- Two of these sit on the rim of a robot's shoulder ring and end the arm's travel against a fixed, padded block. 600 a year.
- Datum: the middle of a flat seat on the ring, 87.5 mm from the shoulder axis. The ring is 43 mm wide along that axis.
- The seat has two M8 threads, 5 mm towards the striking side and 11.5 mm either side of the middle. It also has a blind hole for a 12 mm hardened dowel, 7 mm the other way; the dowel stands 10 mm proud.
- The pad meets the dog 16 mm from the middle. It begins 3.5 mm above the seat, ends 19.5 mm above it, and is 40 mm long across the ring.
- Blow: 80 kN along the seat, five times the drive's peak.
- Dry hall, some dust.

The dowel has to carry the blow and the screws must stop the dog from tipping. At 80 kN the dowel sees 80,000 / 113 = 710 MPa in shear, and presses on the dog with 80,000 / (12 x 10) = 670 MPa. That calls for tempered 42CrMo4, milled from flat bar.

The block is 32 x 42 x 14 mm. It covers nearly the whole length of the pad and about 10 mm of its height. The blow then lands some 8 mm above the seat. If the dowel bears only at its root, this tips the dog about its rear edge with up to 660 N m. The screws sit 21 mm from that edge, on the striking side, and pull at most about 16 kN each. Their heads are sunk 8 mm, which leaves 6 mm of steel under them. The dowel hole is blind, so the dowel cannot work its way out.

The model, in CadQuery:

```python
"""Stop dog."""

import math
import cadquery as cq

CLEAR = {3: 3.4, 4: 4.5, 5: 5.5, 6: 6.6, 8: 9.0, 10: 11.0}
DRILL_POINT = 140

DOG_W = 32
DOG_SEAT = 87.5
DOG_R = 101.5
DOG_LENGTH = 42
DOG_BOLTS, DOG_DOWEL = [(5, -11.5), (5, 11.5)], (-7, 0)  # the first size runs towards the face that strikes
STOP_DOWEL, STOP_DOWEL_LENGTH, STOP_DOWEL_DEPTH = 12, 24, 14  # shut in between two blind holes
STOP_DOWEL_ROOM = STOP_DOWEL_LENGTH - STOP_DOWEL_DEPTH + 0.2

# reamed dowel hole, with the drill's end beyond it
r, core = STOP_DOWEL / 2, (STOP_DOWEL - 0.2) / 2
drill_depth = STOP_DOWEL_ROOM + 0.6
point = core / math.tan(math.radians(DRILL_POINT / 2))
DOG_DOWEL_HOLE = (
    cq.Workplane("XZ", origin=(*DOG_DOWEL, 0))
    .polyline([
        (0, -0.6),
        (r, -0.6),
        (r, STOP_DOWEL_ROOM),
        (core, STOP_DOWEL_ROOM),
        (core, drill_depth),
        (0, drill_depth + point),
    ])
    .close()
    .revolve(360, (0, 0), (0, 1))
)

dog = (
    cq.Workplane("XY")
    .box(DOG_W, DOG_LENGTH, DOG_R - DOG_SEAT, centered=(True, True, False))
    .edges("|Z").fillet(2)
    .faces(">Z").edges().chamfer(1)
    .faces(">Z").workplane(origin=(0, 0, 0))
    .pushPoints(DOG_BOLTS)
    .cboreHole(CLEAR[8], 14, 8)
    .cut(DOG_DOWEL_HOLE)
)

result = dog
```
